Behind the moving head of a benchtop robot sits its lift motor, which needs a ventilated hood. 200 a year.

Datum: rear face of the head plate, on the head's centre line, at the height of the motor's axis; x right, z up, mm.
- Motor with brake: 56.4 square, centred at x -10, reaching 77 back. It runs warm.
- Two 80 long pillars with M4 threads stand on the plate at (-14, 38) and (26, -55).
- An arm of the carriage lies below, its top at z -73.5.
- The head's front cover is 84 wide and ends at z 48; the two should line up.
- An M16 conduit gland enters from above at x 20, 67 back.

Our press brake folds facing walls to no more than four fifths of the distance between them. The hood must come off without disturbing the motor.

The front cover sets the width at 84 mm and the pillars set the depth at 81.2 mm, 3 mm behind the brake. Two side walls that deep and only 84 mm apart are beyond the press brake. So the right, top and bottom are folded, and the left keeps only an 8 mm lip, to which a separate side plate is welded. Top and bottom are 120 mm apart, which the brake can manage.

The lower wall clears the carriage's arm by 1.5 mm, and the top lines up with the front cover.

Sheet is 1.2 mm DC01, laser cut and powder coated after welding. It carries only itself and the conduit gland, in a 16.3 mm hole.

Ten slots, 68 x 2.5 mm, open about 17 cm² in the right wall beside the motor. They are cut with the blank, so they need no tool. Two M4 screws through the rear face into the pillars hold the hood, and it draws straight back.

The part in CadQuery (millimetres):

```python
"""Motor hood. Its origin lies on the centre line at the foot of its rear face, 81.2 behind the brief's datum and 72 below it; y runs to the rear.

The sizes below are the machine's, in which the brief's datum lies at y 66, z 700.
"""

import cadquery as cq

CLEARANCE = {3: 3.4, 4: 4.5, 5: 5.5, 6: 6.6}
THIN = 1.2
SEAM = 0.2
GLAND_D = 16
HEAD_W = 84
HEAD_BACK = 66
HEAD_Z = (457, 748)
HOOD_BOTTOM = 628
HEAD_IN, WELD_LIP = HEAD_W / 2 - THIN, 8
PILLAR_L, PILLARS = 80, [(-14, 738), (26, 645)]
HOOD_BACK = HEAD_BACK + PILLAR_L + THIN
VENTS, VENT_TOP, VENT_PITCH, VENT_W, VENT_Y = 10, 724, 7.5, 2.5, (73, 141)
HEAD_GLAND = (20, 133)

KNEE = 2 * THIN  # outside radius of a bend
HEIGHT = HEAD_Z[1] - HOOD_BOTTOM


def channel(width, depth, length):
    """A sheet with its back on y = 0 and both sides folded forward; it runs along z."""
    start = cq.Workplane("XY", origin=(0, -depth, 0))
    centered = (True, False, True)
    outside = start.box(width, depth, length, centered=centered).edges("|Z and >Y").fillet(KNEE)
    inside = (
        start.box(width - 2 * THIN, depth - THIN, length, centered=centered)
        .edges("|Z and >Y")
        .fillet(KNEE - THIN)
    )
    return outside.cut(inside)


def make_motor_hood():
    depth = HOOD_BACK - HEAD_BACK
    middle = (0, 0, HEIGHT / 2)

    back = (
        cq.Workplane("XZ", origin=middle)
        .rect(HEAD_W - 2 * KNEE, HEIGHT - 2 * KNEE)
        .extrude(THIN)
    )
    # the bends stop short of the corners
    side_bends = channel(HEAD_W, WELD_LIP, HEIGHT - 2 * (KNEE + THIN)).translate(middle)
    end_bends = (
        channel(HEIGHT, depth, HEAD_W - 2 * (KNEE + THIN))
        .rotate((0, 0, 0), (0, 1, 0), 90)
        .translate(middle)
    )

    # top and bottom stand between the sides
    walls = cq.Workplane("XZ", origin=(0, -KNEE, HEIGHT / 2))
    ends = (
        walls.rarray(1, HEIGHT - THIN, 1, 2)
        .rect(HEAD_W - 2 * (THIN + SEAM), THIN)
        .extrude(depth - KNEE)
    )
    side_x = (HEAD_W - THIN) / 2
    left = walls.center(-side_x, 0).rect(THIN, HEIGHT).extrude(WELD_LIP - KNEE)  # the left side is welded on
    right = (
        cq.Workplane("XZ", origin=(side_x, -KNEE, HEIGHT / 2))
        .rect(THIN, HEIGHT)
        .extrude(depth - KNEE)
    )
    hood = back.union(side_bends).union(end_bends).union(ends).union(left).union(right)

    front, rear = VENT_Y
    vents = (
        cq.Workplane("YZ", origin=(HEAD_IN, 0, 0))
        .pushPoints([
            ((front + rear) / 2 - HOOD_BACK, VENT_TOP - k * VENT_PITCH - HOOD_BOTTOM)
            for k in range(VENTS)
        ])
        .slot2D(rear - front, VENT_W)
        .extrude(THIN)
    )
    pillar_holes = (
        cq.Workplane("XZ")
        .pushPoints([(x, z - HOOD_BOTTOM) for x, z in PILLARS])
        .circle(CLEARANCE[4] / 2)
        .extrude(THIN)
    )
    gland_hole = (
        cq.Workplane("XY", origin=(HEAD_GLAND[0], HEAD_GLAND[1] - HOOD_BACK, HEIGHT))
        .circle((GLAND_D + 0.3) / 2)
        .extrude(-THIN)
    )
    return hood.cut(vents).cut(pillar_holes).cut(gland_hole)


result = make_motor_hood()
```
